Glass and plastic syringe barrels, 6.5 to 17 mm across, are held down by steel hand screws. We want a soft end on each screw that does not scratch the barrel and turns on it without dragging it round. There are four per pump, 4,000 a year.

From the screw's shoulder downward: a 3 mm spigot runs for 3 mm, then a foot 5 mm across and 1.5 mm thick ends the screw. Above the shoulder is a 3.8 mm neck, then M5 thread. The end piece must never come off.

It presses with 30 N. It is also the upper stop: wound up hard, it meets the underside of a bar round an M5 hole, with up to 400 N. On the thinnest barrel the groove's flanks are 15.7 mm apart. Saline and solvents get on it.

Acetal slides well on glass and polypropylene and takes saline and most solvents. It is injection moulded straight over the screw's foot, so it cannot come off without breaking, and no one has to fit 4,000 loose pieces.

The mould's halves close round the neck, and a slide forms the flat pressing face. That face is 8.5 mm across, with 1 mm of plastic under the steel.

Above a 1.5 mm rim the body narrows to 6 mm and ends at the shoulder, 5.5 mm up. This leaves 0.6 mm of wall beside the top of the foot, the thinnest place. At the upper stop the bar touches a ring from 5 to 6 mm across: 400 / 8.6 = 46 MPa, against a yield of about 65 MPa. From there the load passes inward to the foot, with a shear of 400 / (3.14 x 5 x 3) = 8.5 MPa.

CAD program (build123d, mm):

```python
"""Tip. Its pressing face lies on z = 0, and the screw's shoulder is at z = 5.5. SPIGOT_L includes the foot."""

from build123d import *

CLAMP_D = 5
TIP_D, TIP_TOP_D, TIP_H, TIP_RIM = 8.5, 6, 5.5, 1.5
SPIGOT_D, SPIGOT_L, CLAMP_FOOT_T = 3, 4.5, 1.5


def turned(outline, axis=Axis.Z):
    """Revolves a half section: (radius, z) about Z, or (x, radius) about X."""
    with BuildSketch(Plane.XZ) as section:
        Polygon(*outline, align=None)
    revolve(section.sketch, axis=axis)


r, top, s, f, sole = TIP_D / 2, TIP_TOP_D / 2, SPIGOT_D / 2, CLAMP_D / 2, TIP_H - SPIGOT_L
with BuildPart() as tip:
    turned([(0, 0), (r, 0), (r - 0.1, TIP_RIM), (top + 0.1, TIP_RIM + 1), (top, TIP_H),
            (s, TIP_H), (s, sole + CLAMP_FOOT_T), (f, sole + CLAMP_FOOT_T), (f, sole), (0, sole)])

result = tip.part
```
